Please design the earth terminal of a meter box. It takes three copper wires, 14 to 6 AWG (1.6 to 4.7 mm across), entering from the right, each tightened by a screw from the front.

It stands on a flat copper strap, 17 mm wide. Datum: the strap's front face, on its centre line, at the terminal's middle. An M4 screw comes through the strap from behind at y 4.5 mm and reaches 6 mm into your part. A peg on the strap, 3 mm across and 1.2 mm high, at y -9 mm, should stop it turning.

A neighbouring terminal begins at y -16 mm, and the box's wall is 15.5 mm to the left. The box is outdoors but covered. It carries current only in a fault. 20,000 a year.

A plain block with drilled holes does this job, so it is sawn from extruded 6061 flat bar, drilled and tapped in a jig, and tinned against the copper. It measures 9 x 30 x 20 mm, which leaves 1 mm to the neighbour below.

Three 6.5 mm bores cross it at a pitch of 9 mm, with 2.5 mm of metal between them. An M6 screw closes each from the front, in 5.2 mm of thread.

The fixing screw sits between two ways, where it would break into both bores if it went too deep. So the bores start 8.3 mm above the strap, and the M4 hole is blind, 7.3 mm deep: room for the screw's 6 mm, and it ends 1 mm below the level of the bores.

A 3.2 mm hole, 2 mm deep, takes the peg. With one screw and one peg the bar can't turn when a wire is tightened.

The model, in CadQuery:

```python
"""Ground bar."""

import cadquery as cq

FLOOR = 8.3
PEG_HOLE = 3.2
PEG_HOLE_DEEP = 2
GROUND = (9, 30, 20)
GROUND_PITCH = 9
GROUND_BORE = 6.5
GROUND_SCREW = 6
GROUND_YS = [-GROUND_PITCH, 0, GROUND_PITCH]
GROUND_FIXING, GROUND_PEG = GROUND_PITCH / 2, -GROUND_PITCH  # a blind thread between two ways, and a peg

width, _, height = GROUND
axis = FLOOR + GROUND_BORE / 2

bores = (
    cq.Workplane("YZ")
    .pushPoints([(y, axis) for y in GROUND_YS])
    .circle(GROUND_BORE / 2)
    .extrude(width / 2, both=True)
)
screws = (
    cq.Workplane("XY", origin=(0, 0, axis))
    .pushPoints([(0, y) for y in GROUND_YS])
    .circle(GROUND_SCREW / 2)
    .extrude(height)
)
fixing = cq.Workplane("XY").center(0, GROUND_FIXING).circle(4 / 2).extrude(FLOOR - 1)
peg = cq.Workplane("XY").center(0, GROUND_PEG).circle(PEG_HOLE / 2).extrude(PEG_HOLE_DEEP)

result = (
    cq.Workplane("XY")
    .box(*GROUND, centered=(True, True, False))
    .cut(bores)
    .cut(screws)
    .cut(fixing)
    .cut(peg)
)
```
